- One of eight contacts in an RJ45 port, from plug blade to circuit board.
- Datum: y from the jack's front, z from board top; mm.
- The plug blade meets the strip's middle line at y 7.8, z 3.7 and presses it down 0.4. Wanted: 0.98 N or more, at a slope of 13 to 24 degrees.
- Toe stop: a lip, underside z 1.9, ending at y 4; below it a slit 0.56 wide, y 2.9 to 6.6.
- Foot: a slot 1.2 x 0.38 in plastic at y 18.54, z 0.3 to 1.85; it must hold by itself.
- Board 1.6 thick, hole 0.9.
- Neighbours 1.02 to each side, 0.38 thick, slope up at 16 degrees through the same contact point to y 16, and are 1.2 wide behind y 11.4.
- Ceiling z 9.5; rear wall y 19.4.
- 0.5 A; 750 matings; 3.84 million a year.

Force must come from a short strip that also passes its neighbours. Phosphor bronze, 0.38 thick and spring temper, is stamped and formed on a carrier, then plated gold on nickel for the matings.

The strip meets the plug at 16 degrees, and its toe rests under the lip. Between y 9.2 and 11.2 it steps up 1.6, which leaves about 1.16 between its face and the neighbours'. It can therefore widen from 0.46 to 1.2 behind the plug.

That width is needed at the top bend. With an estimated 1.16 N, the stress is 1.16 x 10.7 / (1.2 x 0.38² / 6) = about 430 MPa. At 0.46 wide it would be about 1,120, beyond yield.

The 1.16 N needs a preload. The strip yields about 1.79 mm per newton at the contact point, so if it were formed to the shape in which it sits, with its toe under the lip, the plug's 0.4 would raise only 0.4 / 1.79 = about 0.22 N, far short of 0.98. The top bend is therefore formed 9.5 degrees more open, with 83.5 between its legs instead of 74. The model shows the strip as formed; the places given above are those in which it sits. The opening lifts the contact point from z 3.7 to about 5.38, by 1.68, which is pressed back when the toe is held down in its slit and slid under the lip: (1.68 + 0.4) / 1.79 = about 1.16 N.

Inner bend radii are 1.15, three thicknesses. Barbs add 0.05 a side to hold the foot in its slot. The tail narrows to 0.46 for the board hole and ends 0.8 below the board for solder.

The model, in OpenSCAD:

```openscad
// Long spring, as formed: its top bend is 9.5 degrees more open than when it sits with its toe under the lip.

$fn = 96;
eps = 0.01;

BOARD_T = 1.6;
JACK_H = 13.5;
JACK_D = 20.6;
PLUG_FLOOR = 2.7;
LIP_Z = 1.9;
STRIP_T = 0.38;
SPRING_W = 0.46;
SPRING_R = 1.15;
TOE_Y = 3.2;
HEEL_Y = 4.5;
KNEE_Y = 6.2;
CONTACT_Y = 7.8;  // on the strip's middle line
CONTACT_Z = PLUG_FLOOR + 1;
RAMP_SLOPE = 16;
JOGGLE_YS = [9.2, 11.2];
JOGGLE_H = 1.6;
WIDE_W = 1.2;  // the strip widens behind the plug, where it bends most
WIDEN_AT = [[10.2, 5.2], [11.4, 6.3]];
BARB = 0.05;
BARB_ZS = [0.6, 1.3];
SHORT_TAIL_Y = 16;
TAIL_ROWS = 2.54;
TAIL_L = BOARD_T + 0.8;
LONG_TAIL_Y = SHORT_TAIL_Y + TAIL_ROWS;
LONG_PRELOAD = 9.5;  // degrees that the top bend is more open before the toe goes under the lip
BEND_Y = 17.7;  // the top bend opens about this point, which keeps the strip's length
BEND_Z = 7.3;
INSERT_BOTTOM = 0.3;

// An outline from its right half.
function symmetric(half) =
    concat(half, [for (i = [len(half) - 1 : -1 : 0]) [-half[i].x, half[i].y]]);

// Where a point of the seated strip, in front of the top bend, lies before the toe goes under the lip.
function opened(point) =
    let (y = point.x - BEND_Y, z = point.y - BEND_Z)
    [
        BEND_Y + y * cos(LONG_PRELOAD) + z * sin(LONG_PRELOAD),
        BEND_Z - y * sin(LONG_PRELOAD) + z * cos(LONG_PRELOAD)
    ];

// A point of the seated strip's ramp.
function ramp(y, lift = 0) = [y, CONTACT_Z + (y - CONTACT_Y) * tan(RAMP_SLOPE) + lift];

// the corners (y, z) of the seated middle line, from the joggle down the ramp to past the toe
seated = [
    ramp(JOGGLE_YS[1], JOGGLE_H),
    ramp(JOGGLE_YS[0]),
    ramp(KNEE_Y),
    [HEEL_Y, LIP_Z - STRIP_T / 2],
    [0, LIP_Z - STRIP_T / 2]
];

// the middle line with its top bend opened, closed into a loop well below the spring
front = [for (corner = seated) opened(corner)];
step = front[0];
top = [LONG_TAIL_Y, step.y + (LONG_TAIL_Y - step.x) * tan(RAMP_SLOPE - LONG_PRELOAD)];
corners = concat([[LONG_TAIL_Y, -JACK_H], top], front, [[0, -JACK_H]]);

toe_y = opened([TOE_Y, LIP_Z - STRIP_T / 2]).x;
widen_ys = [for (point = WIDEN_AT) opened(point).x];

// The inside of the loop with its corners rounded, grown by the offset.
module filled_loop(grow) {
    r = SPRING_R + STRIP_T / 2;
    offset(r = grow - r)
        offset(r = 2 * r)
            offset(delta = -r)
                polygon(corners);
}

// The bent strip, wide enough for the barbs.
module strip() {
    rotate([90, 0, 90])
        linear_extrude(WIDE_W + 2 * (BARB + eps), center = true)
            difference() {
                filled_loop(STRIP_T / 2);
                filled_loop(-STRIP_T / 2);
            }
}

// narrow for the plug's slots; cut off at the toe and at the tail's end
module plan() {
    translate([0, 0, -TAIL_L])
        linear_extrude(TAIL_L + JACK_H)
            polygon(symmetric([
                [SPRING_W / 2, toe_y],
                [SPRING_W / 2, widen_ys[0]],
                [WIDE_W / 2, widen_ys[1]],
                [WIDE_W / 2, JACK_D]
            ]));
}

// the solder tail
module tail_sides() {
    for (side = [0, 1])
        mirror([side, 0, 0])
            translate([SPRING_W / 2, LONG_TAIL_Y - STRIP_T, -TAIL_L - eps])
                cube([(WIDE_W - SPRING_W) / 2 + eps, 2 * STRIP_T, INSERT_BOTTOM + TAIL_L + eps]);
}

module barbs() {
    translate([0, LONG_TAIL_Y, 0])
        rotate([90, 0, 0])
            linear_extrude(2 * STRIP_T, center = true)
                polygon(symmetric([
                    [WIDE_W / 2, BARB_ZS[0]],
                    [WIDE_W / 2 + BARB, BARB_ZS[1]]
                ]));
}

intersection() {
    strip();
    union() {
        difference() {
            plan();
            tail_sides();
        }
        barbs();
    }
}
```
